One tyre is to serve all four wheels of a floor robot, two driven and two free, so we need 800,000 a year. Datum: the wheel's centre. The hubs have a plain rim, 24 mm in diameter and 11 mm wide, without flanges, and the axles lie 15 mm above the floor. The free wheels' housings leave the least width, 13.6 mm level with the tyre's top. Each wheel carries about 2.1 N on tiles, laminate or wood, often dusty, and must cross joints 2 mm high. A driven tyre has to pass on all that the floor's grip allows, about 20 N mm, without creeping on its rim. It mustn't mark light floors or need glue.

Grip on smooth, dusty floors decides the material: natural rubber, cured in a shut mould. The outside is moulded at 30 mm for the axle's height; the stretch over the rim adds at most 0.3 mm to the radius.

The bore is 23.3 mm, so the rim stretches it by 3%. With a stiffness of about 2 MPa and a wall of 3.35 mm, that presses it on with some 14 N in all. At a friction of 0.6 and a radius of 12 mm it holds 100 N mm, five times what the floor can ask, so it needs neither glue nor keys.

The tread is 0.5 mm higher in the middle than at the edges, so the contact stays near the centre on uneven boards. Twenty-four cross grooves, 1 mm wide and 0.9 mm deep, give dust somewhere to go and an edge to bite on joints. Both sides are alike, so it fits either way round. Whether it marks light floors must be tested.

The model, in CadQuery:

```python
"""Tyre."""

import cadquery as cq

WHEEL_R, WHEEL_W, RIM_D, TREADS = 15, 11, 24, 24

bore, half = RIM_D / 2 - 0.35, WHEEL_W / 2  # stretched over the rim

tyre = (
    cq.Workplane("XZ")
    .polyline([
        (bore, -half),
        (WHEEL_R - 0.5, -half),
        (WHEEL_R, -1.5),
        (WHEEL_R, 1.5),
        (WHEEL_R - 0.5, half),
        (bore, half),
    ])
    .close()
    .revolve(360, (0, 0, 0), (0, 1, 0))
    .faces("|Z")
    .edges(cq.selectors.RadiusNthSelector(1))
    .fillet(1)
)

grooves = (
    cq.Workplane("XY")
    .polarArray(WHEEL_R + 0.05, 180 / TREADS, 360, TREADS)
    .rect(1.9, 1)
    .extrude(half, both=True)
)

result = tyre.cut(grooves)
```
